Each driven wheel of a mining rover sits on an aluminium hub that slides onto a 20 mm keyed axle, and something must hold that hub on. The axle ends 1 mm inside the hub's end face and has an M8 thread in its centre; the hub's nose is 32 mm across, its bore is 20 mm with a 6 mm wide keyway whose floor lies 12.8 mm from the axis, and the wheel must slide off over the nose with the hub still fastened. The M8 screw's head is 14 mm across and clamps with about 10 kN, in abrasive dust.

A normal M8 washer, 16 mm across, would pull into the 20 mm bore, and a large one of 24 mm doesn't cover the keyway, so this one is turned from C45 bar.

- Outside it is 30 mm. That stays inside the nose, so the wheel passes over it, and its flat face still covers the keyway's corners, 13.15 mm from the axis, by 1.35 mm.
- It is 5 mm thick, because the screw's head pulls at 14 mm while the support only begins beyond the bore. A thin washer would dish there.
- The ring that bears on the hub, from 21 to 29 mm across after the chamfers, is about 300 mm² without the keyway. At 10 kN that is 33 MPa, which aluminium bears easily.
- The hole is 9 mm, a normal clearance for M8. The axle's 1 mm setback makes the clamp act on the hub and not on the axle's end.
- Drilling, parting and facing finish it. Blackening slows rust.

The part in CadQuery (millimetres):

```python
"""End washer."""

import cadquery as cq

CLEAR = {3: 3.4, 4: 4.5, 5: 5.5, 6: 6.6, 8: 9, 10: 11}  # ISO 273 medium
LEAD_IN = 0.5
END_WASHER_D, END_WASHER_T = 30, 5

washer = (
    cq.Workplane("XY")
    .circle(END_WASHER_D / 2)
    .circle(CLEAR[8] / 2)
    .extrude(END_WASHER_T)
    .edges("%CIRCLE")
    .chamfer(LEAD_IN)
)

result = washer
```
